- The conductor of a 27 MHz whip aerial on a toy's remote. Children will bend it and expect it to spring back.
- Datum: the remote's lower edge, heights along the whip; sideways from the whip's axis.
- Fixed to the circuit board by a 2.2 mm tapping screw at height 72, 1.75 mm to the side. The head is 4.2 mm wide and also makes the electrical contact.
- Leaves the case at height 97.
- A plastic sleeve, 4 mm outside, covers it from height 89 to 284. A soft tip closes the sleeve and ends at 287.
- Should take a curve of 150 mm radius without staying bent.
- No corrosion at the contact in damp rooms.
- 100,000 a year.

Spring-back and a clean contact point to hard-drawn stainless wire, type 304. It needs no plating, and a wire bender cuts and forms it in one pass.

At 1 mm diameter, a curve of 150 mm radius strains its surface by 0.5 / 150 = 0.33%, which hard-drawn wire takes elastically. Thicker wire would strain more in the same curve.

The straight part runs from height 72 to 281, so the end stays 3 mm inside the sleeve and can't poke through the tip. At the bottom the wire turns back through 180 degrees at 1.75 mm radius, round the screw, and ends with 2 mm of straight. The hook is 2.5 mm wide inside, so it slips over the 2.2 mm screw, and the head bears on the wire. An open hook needs no closed eye, and its radius puts the whip on its axis with the screw to one side.

CAD program (FreeCAD, mm):

```python
"""Whip wire."""

import FreeCAD as App
import Part
from FreeCAD import Vector

WHIP_TOP = 287
WIRE_D = 1
WHIP_EYE = (1.75, 72)
WHIP_HOOK = 2
WIRE_TOP = WHIP_TOP - 6

straight = Part.makeCylinder(
    WIRE_D / 2, WIRE_TOP - WHIP_EYE[1], Vector(0, WHIP_EYE[1], 0), Vector(0, 1, 0)
)

section = Part.Face(
    Part.Wire(Part.makeCircle(WIRE_D / 2, Vector(0, WHIP_EYE[1], 0), Vector(0, 1, 0)))
)
hook = section.revolve(Vector(WHIP_EYE[0], WHIP_EYE[1], 0), Vector(0, 0, 1), 180)

end = Part.makeCylinder(
    WIRE_D / 2, WHIP_HOOK, Vector(2 * WHIP_EYE[0], WHIP_EYE[1], 0), Vector(0, 1, 0)
)

wire = straight.multiFuse([hook, end]).removeSplitter()

result = wire
Part.show(result)
```
